In a magnetron gun, argon plasma wears this part away to form a film, which must be one non-magnetic metal, 99.9% pure, of at least 14 g/cm³ and lasting in warm saline; 200 are needed a year, to sell below 250 dollars each. Taking the seat's axis and floor as datum, it drops by gloved hand into a bore of 51.0 to 51.8 mm with a floor corner radius up to 0.15 mm, and a concentric ring of 44.8 to 48.8 mm bore presses its face with 1,000 N onto water-cooled copper, bearing on flat metal all round wherever the part sits, at a height of 2.9 to 3.4 mm. It sees vacuum of 1e-6 mbar, a 150 °C bake, and 250 W at up to 200 °C.

Density, saline and price point to tantalum: platinum and gold cost too much, and tungsten corrodes. The disc is solid, because an indium bond to a cheaper backing would melt at 157 °C.

The diameter is 50.8 mm ±0.05. Heating to 200 °C adds 0.06 mm, which still leaves play in the 51.0 mm seat. Pushed to one side of the 51.8 mm seat, the smallest disc keeps 0.25 mm of flat under the 48.8 mm ring. That depends on a front edge break of only 0.2 mm; 0.5 mm would use up the flat. The same break on the back clears the seat's corner, so the disc lies flat on the copper.

A thickness of 3.18 mm sits near the middle of the ring's range. The rim is wire-cut to size from 4 mm plate, so soft jaws can grip it while each face is turned. The faces stay bare, since any coating would enter the film.

CAD program (OpenSCAD, mm):

```openscad
// Target. The back lies on z = 0, and the sputter face looks up.

$fn = 256;

target_d = 50.8;  // standard target 50.8 x 3.18: the rim centres in a gun seat of 51.0 to 51.8
target_t = 3.18;
face_chamfer = 0.2;  // leaves a flat land for a clamp ring with a bore of 44.8 to 48.8
back_chamfer = 0.2;  // clears the corner of the seat, so that the flat back lies on the cooled copper

module target() {
    r = target_d / 2;
    rotate_extrude()
        polygon([
            [0, 0],
            [r - back_chamfer, 0],
            [r, back_chamfer],
            [r, target_t - face_chamfer],
            [r - face_chamfer, target_t],
            [0, target_t]
        ]);
}

target();
```
